This is the spine of a metering head that presses a twin cartridge empty with up to 980 N. Measure from the needle line and the cartridge's seat. Parts bolt to a face 22 mm behind the line: a seat 92 wide, from 16 below to 0, with four M5 at 15 and 34 mm to either side, 8 below; a rod guide from 193 to 215 up, with two M5 at 27 mm to either side, 204 up; a screw drive 44 wide, from 430 to 478, with four M4 at 8 mm to either side, 440 and 473 up; and a mixer guide from 112 to 92 below, reaching from 26 mm left to 12 right, with two M4, 18 left and 2 right, 102 below. Four M5 studs, 14 long, stand 39.5 mm to either side, 45 and 125 up. Behind, a slide takes four M5, 13 and 31 mm left, at 103 and 140, and two 4 mm dowels 22 left, at 90 and 118. An M8 switch sits at 409, and a sheet cover 56 mm wide inside encloses the drive, held on each side by two M4, 240 and 450 up, 5 mm behind the face. Bars beside the cartridge, from the seat to the rod guide, and a steel stay in front, from the rod guide to the drive, share the thrust. Forty a year.

All these parts must line up, so one plate carries them, milled from 6061 plate and anodised black. It is 15 mm thick. The thrust acts 29.5 mm in front of its middle, which makes 29 N m. Across the switch's hole in the neck that is 29,000 / 1,800 = 16 MPa, and the pull itself adds 980 / 720 = 1.4 MPa. That is 17 MPa even without help, so strength is no issue; the bars and the stay are there for stiffness.

The outline follows its neighbours: 92 mm wide up to the rod guide, 56 mm beside the drive so that the cover fits over it, and a 36 mm tail down to the mixer guide. Inside corners have a 5.5 mm radius for the cutter.

Screws for the slide go in from the front, those for the head's own parts from the rear. M5 heads sink 5.5 mm, so both faces stay flat. The four stud holes are threaded right through, and so is the switch's, M8 x 1, by which its gap is set. Threads in the edges of the neck hold the cover.

The model, in FreeCAD:

```python
"""Head plate. The head's spine, which shares the pistons' thrust with the tie bars and the front stay; origin on the needle line, at the cartridge's seat."""

import FreeCAD as App
import Part
from FreeCAD import Vector

FRONT = Vector(0, -1, 0)
BACK = Vector(0, 1, 0)
SIDES = (-1, 1)
PITCH = {3: 0.5, 4: 0.7, 5: 0.8, 6: 1.0, 8: 1.25, 10: 1.5}
CLEAR = {3: 3.4, 4: 4.5, 5: 5.5, 6: 6.6, 8: 9}
COUNTERBORE = {3: 6.5, 4: 8, 5: 10}
OVERRUN = 3
HOUSING_H = 48
AXIS_Y = 22
HOUSING_SCREW_X = 8
HOUSING_SCREW_Z = (10, 43)
HOUSING_SPOTS = [(s * HOUSING_SCREW_X, z) for s in SIDES for z in HOUSING_SCREW_Z]
Z_PLATE_Z = 1245
Z_PLATE_T = 10
Z_RAIL_X = -22
Z_RAIL_Z = 110
HEAD_SPOTS = [(s * 9, z) for s in SIDES for z in (0, 37)]
HEAD_DOWELS = [(0, -13), (0, 15)]
HEAD_Z, HEAD_W, HEAD_T, SPINE_W, TAIL_X, TAIL_Z = 1252, 92, 15, 56, (-26, 10), -117
SLIDE_UP = Z_PLATE_Z + Z_RAIL_Z - HEAD_Z
STROKE = 150
RETRACT = 19
SEAT_T = 16
SEAT_SCREW_X = (-34, -15, 15, 34)
GUIDE_BLOCK_Z = 193
GUIDE_BLOCK_H = 22
GUIDE_SCREW_X = 27
SHOULDER_Z = GUIDE_BLOCK_Z + GUIDE_BLOCK_H
YOKE_Z = SHOULDER_Z + STROKE
YOKE = (50, 34, 28, 14)
HEAD_HOUSING_Z = 430
METERING_SWITCH_Z = YOKE_Z + YOKE[2] + RETRACT - OVERRUN
COLUMN_SCREW_Y, COLUMN_SCREW_Z = AXIS_Y + 5, (240, 450)
TIE_BAR_X = 39.5
SPACER_Z = (45, 125)
SPACER_SPOTS = [(s * TIE_BAR_X, z) for s in SIDES for z in SPACER_Z]
STEADY_Z = -112
STEADY_H = 20
STEADY_SCREW_X = (-18, 2)


def drill(shape, d, depth, spots, out):
    """Holes into the face that looks toward out."""
    for spot in spots:
        shape = shape.cut(Part.makeCylinder(d / 2, depth, Vector(*spot), out * -1))
    return shape


def tap(shape, d, depth, spots, out):
    """Blind threads, with the tap drill three pitches deeper."""
    shape = drill(shape, d, depth, spots, out)
    return drill(shape, round(d - PITCH[d], 1), depth + 3 * PITCH[d], spots, out)


def counterbore(shape, d, depth, sunk, spots, out):
    shape = drill(shape, CLEAR[d], depth, spots, out)
    return drill(shape, COUNTERBORE[d], sunk, spots, out)


def at_y(spots, y):
    return [(x, y, z) for x, z in spots]


front, rear, t, top = AXIS_Y, AXIS_Y + HEAD_T, HEAD_T, HEAD_HOUSING_Z + HOUSING_H
edge = [(HEAD_W / 2, -SEAT_T), (HEAD_W / 2, SHOULDER_Z), (SPINE_W / 2, SHOULDER_Z), (SPINE_W / 2, top)]
outline = edge + [(-x, z) for x, z in edge[::-1]]
outline += [(TAIL_X[0], -SEAT_T), (TAIL_X[0], TAIL_Z), (TAIL_X[1], TAIL_Z), (TAIL_X[1], -SEAT_T)]
points = [Vector(*p) for p in at_y(outline, rear)]
plate = Part.Face(Part.makePolygon(points + points[:1])).extrude(FRONT * t)
plate = plate.makeFillet(5.5, [e for e in plate.Edges if e.BoundBox.YLength > t / 2])

plate = counterbore(plate, 5, t, 5.5, [(Z_RAIL_X + x, front, SLIDE_UP + z) for x, z in HEAD_SPOTS], FRONT)
plate = drill(plate, 4, t, [(Z_RAIL_X + x, front, SLIDE_UP + z) for x, z in HEAD_DOWELS], FRONT)
plate = drill(plate, 5, t, at_y(SPACER_SPOTS, front), FRONT)
plate = drill(plate, 8, t, [(0, front, METERING_SWITCH_Z)], FRONT)
plate = counterbore(plate, 5, t, 5.5, [(x, rear, -SEAT_T / 2) for x in SEAT_SCREW_X], BACK)
plate = counterbore(plate, 5, t, 5.5, [(s * GUIDE_SCREW_X, rear, GUIDE_BLOCK_Z + GUIDE_BLOCK_H / 2) for s in SIDES], BACK)
plate = counterbore(plate, 4, t, t - Z_PLATE_T, [(x, rear, HEAD_HOUSING_Z + z) for x, z in HOUSING_SPOTS], BACK)
plate = counterbore(plate, 4, t, 5, [(x, rear, STEADY_Z + STEADY_H / 2) for x in STEADY_SCREW_X], BACK)
for s in SIDES:
    plate = tap(plate, 4, 8, [(s * SPINE_W / 2, COLUMN_SCREW_Y, z) for z in COLUMN_SCREW_Z], Vector(s, 0, 0))

result = plate
Part.show(result)
```
